A servo pinion swings our palletizing robot, and I need the gear that it drives. Take the upper end face of the reducer's input sleeve as datum. The sleeve is 160 mm in diameter there, with six M6 threads on a 142 mm circle. A fixed cable tube, 100 mm in diameter, comes up through the middle.

The pinion has 30 teeth, module 2.5, 20°, and stands 180 mm from the sleeve's axis. Its teeth reach from 7 mm below the datum to 15 mm above. The chamber is free to a radius of 200 mm, and from 12 mm below the datum to 20 mm above.

The sleeve takes up to 266 Nm, reversing in every cycle, at up to 870 rpm in oil. We build 600 robots a year, with one gear in each.

The centre distance fixes the teeth: 2 × 180 / 2.5 − 30 = 114. They are 20 mm wide, so the pinion overlaps them by 1 mm at each end. Each tooth space is cut 0.12 mm wider than half the pitch, for backlash.

At the pitch radius, 266 Nm make 1,870 N. With a load factor of 3.5 I estimate 960 MPa on the flanks, too much for soft steel. So the gear is 16MnCr5, hobbed and case-hardened to 60 HRC, which allows 1,300. The pilot is ground after the quench, with the gear held on its pitch circle, so that the teeth run true to the sleeve. In a plain corner between pilot and web, the grinding wheel would leave a radius that can hold the gear off the sleeve's end. So a relief groove 2 mm wide and 0.5 mm deep is turned in the pilot's wall, next to the web, before the quench. Between groove and lead-in, 3.2 mm of ground wall are left to centre the gear.

An 8 mm web lies on the sleeve's end, and a 160 mm pilot, 6 mm deep, centres the gear. The recess above the web is also 6 mm deep and takes the M6 heads flush. The 122 mm bore clears the cable tube by 11 mm all round.

CAD program (CadQuery, mm):

```python
"""Centre gear. z = 0 is its lower face, 6 mm below the sleeve's upper end face; z points up."""

import math
import cadquery as cq

LEAD_IN = 0.8
CLEAR = {3: 3.4, 4: 4.5, 5: 5.5, 6: 6.6, 8: 9, 10: 11, 12: 13.5, 16: 17.5, 24: 26}
MODULE = 2.5
WHEEL_TEETH = 114
WHEEL_W = 20


def polar(r, angle):
    return r * math.cos(math.radians(angle)), r * math.sin(math.radians(angle))


BACKLASH, WHEEL_PILOT, WHEEL_RECESS, WHEEL_WEB = 0.12, 160, 6, 8
RELIEF_W, RELIEF_DEPTH = 2, 0.5  # the groove in the pilot's wall, next to the web, in which the grinding wheel runs out; turned before the quench
tip, tip_lead = MODULE * (WHEEL_TEETH + 2) / 2, 0.5
pilot, bore, upper = WHEEL_PILOT / 2, 122 / 2, 240 / 2
web_top = WHEEL_RECESS + WHEEL_WEB

profile = [
    (tip - tip_lead, 0),
    (tip, tip_lead),
    (tip, WHEEL_W - tip_lead),
    (tip - tip_lead, WHEEL_W),
    (upper + LEAD_IN, WHEEL_W),
    (upper, WHEEL_W - LEAD_IN),
    (upper, web_top),
    (bore + LEAD_IN, web_top),
    (bore, web_top - LEAD_IN),
    (bore, WHEEL_RECESS + LEAD_IN),
    (bore + LEAD_IN, WHEEL_RECESS),
    (pilot + RELIEF_DEPTH, WHEEL_RECESS),
    (pilot + RELIEF_DEPTH, WHEEL_RECESS - RELIEF_W),
    (pilot, WHEEL_RECESS - RELIEF_W),
    (pilot, LEAD_IN),
    (pilot + LEAD_IN, 0),
]
blank = cq.Workplane("XZ").polyline(profile).close().revolve(360, (0, 0), (0, 1))

# gear screws
screws = (
    cq.Workplane("XY", origin=(0, 0, web_top))
    .polarArray(142 / 2, 0, 360, 6)
    .circle(CLEAR[6] / 2)
    .extrude(-(WHEEL_WEB + 1))
)
blank = blank.cut(screws)
teeth = WHEEL_TEETH

r, rise = MODULE * teeth / 2, lambda angle: math.tan(angle) - angle
base, root = r * math.cos(math.radians(20)), r - 1.25 * MODULE
radii = [root + (r + 1.1 * MODULE - root) * (k / 5) ** 2 for k in range(6)]
half = [math.degrees((math.pi * MODULE / 2 + BACKLASH) / (2 * r) - rise(math.radians(20)) + rise(math.acos(base / at))) for at in radii]
flanks = [[polar(at, s * angle) for at, angle in zip(radii, half)] for s in (1, -1)]
gap = (
    cq.Workplane("XY")
    .moveTo(*flanks[0][0])
    .spline(flanks[0][1:], includeCurrent=True)
    .lineTo(r + 2 * MODULE, 0)
    .lineTo(*flanks[1][-1])
    .spline(flanks[1][-2::-1], includeCurrent=True)
    .close()
    .extrude(WHEEL_W + 2)
)
gaps = (
    cq.Workplane("XY")
    .polarArray(0, 180 / teeth, 360, teeth)
    .eachpoint(lambda loc: gap.val().moved(loc))
)

result = blank.cut(gaps)
```
